- Carries two 250 mL reagent bottles on the front of an upright partition.
- Datum: the partition's face, x = 0, negative to the front; the bottles' base, z = 0; y along the partition.
- Bottles: 66 mm diameter, 3 N each when full, centred at x = −36.5, y = 226 and 305. Hoops higher up keep them from tipping.
- The partition has M4 threads at z = 12, y = 206 and 325. Screw heads are 8 mm wide and 3.1 mm high.
- A hand may press on the front edge with 20 N.
- Peroxide and titrant drip on it, so it must come off for cleaning.
- 120 a year.

An angle bent from one piece of 2 mm 304 gives a floor for the bottles and an upstand for the screws.

The floor is 72 × 155 mm, which leaves 2.5 mm in front of the bottles and 5 mm at each side. Its front corners are cut off by 24 mm, so they cannot catch a sleeve; the bottles still stand wholly on metal, 2 mm inside the cuts.

The upstand rises to z = 24, with 4.5 mm holes for the two screws. Their heads sit beside the bottles' round flanks, about 2.5 mm clear, so the bottles can stand close to the partition.

At the bend the load gives 20 × 72 + 6 × 36.5 = 1,660 N mm. On 103 mm³ that is 16 MPa.

The part in build123d (millimetres):

```python
"""Bottle shelf."""

from build123d import *

SHEET = 2
CLEAR = {3: 3.4, 4: 4.5, 5: 5.5, 6: 6.6}
BOTTLE_Y = (226, 305)
BOTTLE_Z = 438
BOTTLE_SHELF_SCREWS = [(y, BOTTLE_Z + 12) for y in (BOTTLE_Y[0] - 20, BOTTLE_Y[1] + 20)]
ADD, CUT = Mode.ADD, Mode.SUBTRACT


def shifted(points, by):
    return [(x + by[0], y + by[1]) for x, y in points]


def outline(points):
    """A closed sketch through (u, v) or (u, v, corner radius)."""
    with BuildSketch(mode=Mode.PRIVATE) as sketch:
        Polygon(*[p[:2] for p in points], align=None)
        for u, v, radius in (p for p in points if len(p) > 2 and p[2]):
            fillet(sketch.vertices().sort_by_distance((u, v, 0))[0], radius)
    return sketch.sketch


def pad(sketch, start, end, axis="z", mode=ADD, at=Location()):
    plane, way = {"x": (Plane.YZ, Vector(1, 0, 0)), "y": (Plane.XZ, Vector(0, 1, 0)), "z": (Plane.XY, Vector(0, 0, 1))}[axis]
    extrude(at * Pos(way * start) * plane.location * sketch, amount=end - start, dir=(at * Pos(way)).position - at.position, mode=mode)


def prism(points, start, end, axis="z", mode=ADD, at=Location()):
    pad(outline(points), start, end, axis, mode, at)


def boss(d, start, end, places=((0, 0),), axis="z", mode=ADD, at=Location()):
    with BuildSketch(mode=Mode.PRIVATE) as sketch:
        with Locations(*places):
            Circle(d / 2)
    pad(sketch.sketch, start, end, axis, mode, at)


def hole(d, start, end, places=((0, 0),), axis="z", at=Location()):
    boss(d, start, end, places, axis, CUT, at)


def folded(path, t, start, end, axis, at=Location()):
    """Sheet lying to the left of path, bent with an inside radius of one thickness."""
    points = [Vector(*p) for p in path]
    ways = [(b - a).normalized() for a, b in zip(points, points[1:])]
    right, left = [], []
    for p, a, b in zip(points, [ways[0], *ways], [*ways, ways[-1]]):
        q, turn = p + Vector(-a.Y - b.Y, a.X + b.X) * (t / (1 + a.dot(b))), a.cross(b).Z
        radii = (0, 0) if abs(turn) < 1e-6 else (2 * t, t) if turn > 0 else (t, 2 * t)
        right.append((p.X, p.Y, radii[0]))
        left.append((q.X, q.Y, radii[1]))
    prism(right + left[::-1], start, end, axis, at=at)


with BuildPart() as p:
    folded([(-72, -SHEET), (0, -SHEET), (0, 24)], SHEET, BOTTLE_Y[0] - 38, BOTTLE_Y[1] + 38, "y")
    fillet(p.edges().filter_by(Axis.X).group_by(Axis.Z)[-1], 8)
    for y, way in ((BOTTLE_Y[0] - 38, 1), (BOTTLE_Y[1] + 38, -1)):
        prism([(-72, y), (-48, y), (-72, y + 24 * way)], -SHEET, 0, mode=CUT)
    hole(CLEAR[4], -SHEET, 0, shifted(BOTTLE_SHELF_SCREWS, (0, -BOTTLE_Z)), "x")

result = p.part
```
